An actuator counts its rotor's turns by comparing two magnets, one on the rotor and one on a small counter gear. I need the rotor's gear.

It sits on an aluminium stub 9.02 mm across and 2.5 mm long, against an 11 mm shoulder. The rotor's magnet is inside that same stub, and a chip reads its angle, so don't disturb the field. The counter gear has 22 teeth of module 0.6, 20° pressure angle, and is 2.5 mm wide; its axis lies 13.5 mm from the rotor's. The two angles together mustn't repeat within 20 rotor turns. Round the gear is a hole of 16 mm. It turns at up to 2,250 rpm both ways, drives nothing but the counter, and sits in a dry space at up to 85 °C. 500 a year.

Centre distance and module leave one tooth count: 2 × 13.5/0.6 − 22 = 23. It suits the job, since 23 against 22 repeats only after 22 turns.

Brass C360 is not magnetic, so the ring round the magnet leaves its field alone. It also cuts cleanly, and the load is next to nothing. The blank is turned and the teeth are hobbed.

The tips are 15 mm across, 0.5 mm clear of the hole all round. The gear is 2.5 mm wide, as the stub and its mate are. The teeth are thinned by 0.05 mm for backlash, so a little runout doesn't make them bind. The bore is 9 mm, a 0.02 mm press on the stub, and 1.65 mm of metal remains between it and the tooth roots. A 0.3 mm chamfer at the shoulder end leads it on and keeps it off the corner.

The model, in FreeCAD:

```python
"""Encoder gear."""

import math
import FreeCAD as App
import Part
from FreeCAD import Vector

EDGE = 0.3
STUB_D = 9
WHEEL_MODULE, ENCODER_TEETH, WHEEL_BACKLASH, WHEEL_W = 0.6, 23, 0.05, 2.5
ENCODER_TIP = WHEEL_MODULE * (ENCODER_TEETH + 2)


def tooth_gaps(teeth, first, module, backlash):
    """The gaps of a 20 degree involute gear, the first at that angle."""
    pitch_r = module * teeth / 2
    base_r = pitch_r * math.cos(math.radians(20))

    def involute(r):
        angle = math.acos(min(1, base_r / r))
        return math.tan(angle) - angle

    def flank(r, side):
        half = (math.pi * module / 2 + backlash) / (2 * pitch_r) + involute(r) - involute(pitch_r)
        return Vector(r * math.cos(half), side * r * math.sin(half), 0)

    radii = (pitch_r - 1.25 * module, pitch_r, pitch_r + 1.1 * module)
    left = [flank(r, 1) for r in radii]
    right = [flank(r, -1) for r in radii]
    gap = Part.Face(Part.Wire([
        Part.Arc(*left).toShape(),
        Part.LineSegment(left[-1], right[-1]).toShape(),
        Part.Arc(*right[::-1]).toShape(),
        Part.LineSegment(right[0], left[0]).toShape(),
    ]))
    return [gap.rotated(Vector(0, 0, 0), Vector(0, 0, 1), first + k * 360 / teeth) for k in range(teeth)]


teeth = ENCODER_TEETH
first = 180 / ENCODER_TEETH

wheel = Part.makeCylinder(ENCODER_TIP / 2, WHEEL_W).cut(Part.makeCylinder(STUB_D / 2, WHEEL_W))

# Chamfer the top rim of the bore
rim = [e for e in wheel.Edges
       if isinstance(e.Curve, Part.Circle)
       and abs(e.Curve.Radius - STUB_D / 2) < 1e-4
       and abs(e.Curve.Center.z - WHEEL_W) < 1e-4]
wheel = wheel.makeChamfer(EDGE, rim)

gaps = [gap.extrude(Vector(0, 0, WHEEL_W)) for gap in tooth_gaps(teeth, first, WHEEL_MODULE, WHEEL_BACKLASH)]

result = wheel.cut(gaps).removeSplitter()
Part.show(result)
```
